First gear of a toy's drive, on the motor's shaft. The shaft is plain, 2 mm across, and ends 9 mm from the motor's face; a boss round it takes up the first 1.6 mm.

The pinion drives a plastic wheel of 40 teeth: module 0.5, 20 degrees, profile shift -0.3, teeth thinned by 0.04 mm. The wheel's axis is 13 mm away, and its face lies from 2.0 to 4.5 mm off the motor's face. The reduction must be 10 to 3.

The motor idles at 9,800 rpm and stalls at 5.3 mN m. It starts and stops often, in light grease. Annual quantity 50,000.

A reduction of 10 to 3 from 40 teeth leaves 12 on the pinion. With so few, a standard tooth is undercut. A shift of +0.3 just avoids that, and with the wheel's -0.3 the centres stay at 0.5 × 52/2 = 13 mm. The teeth are thinned by 0.04 mm, like the wheel's, for backlash.

This is the fastest gear in the train, and it must hold on a smooth 2 mm shaft. I make it of free-cutting brass: the blank is turned, drilled and reamed in one chucking, so the bore is true, and then hobbed. Brass also runs well against plastic.

The bore is 2.03 mm, room for a retaining compound. Stall torque puts only 5.3 N on 23 mm² of bond, about 0.2 MPa. A lead-in at the motor's end helps it onto the shaft. At 4 mm wide, the pinion covers the wheel's 2.5 mm face.

CAD program (FreeCAD, mm):

```python
"""Motor pinion, along z from its end next to the motor, which stands 1.9 mm off the motor's face."""

import math
import FreeCAD as App
import Part
from FreeCAD import Vector

SLIP = 0.2
LEAD_IN = 0.3
MODULE = 0.5
PINION_TEETH = 12
SHIFT = 0.3
BACKLASH = 0.08
MOTOR_PINION_W = 4
MOTOR_PINION_BORE = 2.03


def polar(radius, degrees):
    return Vector(radius * math.cos(math.radians(degrees)), radius * math.sin(math.radians(degrees)), 0)


def funnel(mouth, way, d, lead=LEAD_IN):
    """The lead-in of a hole of diameter d that runs from its mouth along way."""
    return Part.makeCone(d / 2 + lead, d / 2 - SLIP, lead + SLIP, mouth, way)


def toothed(teeth, shift, turn=0.0):
    """The outline of an involute gear of 20 degrees, with a tooth at the angle turn."""
    pressure, pitch = math.radians(20), MODULE * teeth / 2
    base, tip, root = pitch * math.cos(pressure), pitch + MODULE * (1 + shift), pitch - MODULE * (1.25 - shift)
    thick = (math.pi / 2 + 2 * shift * math.tan(pressure) - BACKLASH / MODULE / 2) / teeth + math.tan(pressure) - pressure
    flank = []
    for r in (root, base, (2 * base + tip) / 3, tip):
        roll = math.acos(min(base / r, 1))
        flank.append((r, math.degrees(thick - math.tan(roll) + roll)))
    edges = []
    for k in range(teeth):
        at = turn + 360 * k / teeth
        up = [polar(r, at - angle) for r, angle in flank]
        down = [polar(r, at + angle) for r, angle in flank]
        edges += [
            Part.makeLine(up[0], up[1]),
            Part.Arc(up[1], up[2], up[3]).toShape(),
            Part.makeLine(up[3], down[3]),
            Part.Arc(down[3], down[2], down[1]).toShape(),
            Part.makeLine(down[1], down[0]),
            Part.makeLine(down[0], polar(root, at + 360 / teeth - flank[0][1])),
        ]
    return Part.Face(Part.Wire(edges))


pinion = toothed(PINION_TEETH, SHIFT).extrude(Vector(0, 0, MOTOR_PINION_W))
pinion = pinion.cut(Part.makeCylinder(MOTOR_PINION_BORE / 2, MOTOR_PINION_W))
pinion = pinion.cut(funnel(Vector(0, 0, 0), Vector(0, 0, 1), MOTOR_PINION_BORE))

result = pinion
Part.show(result)
```
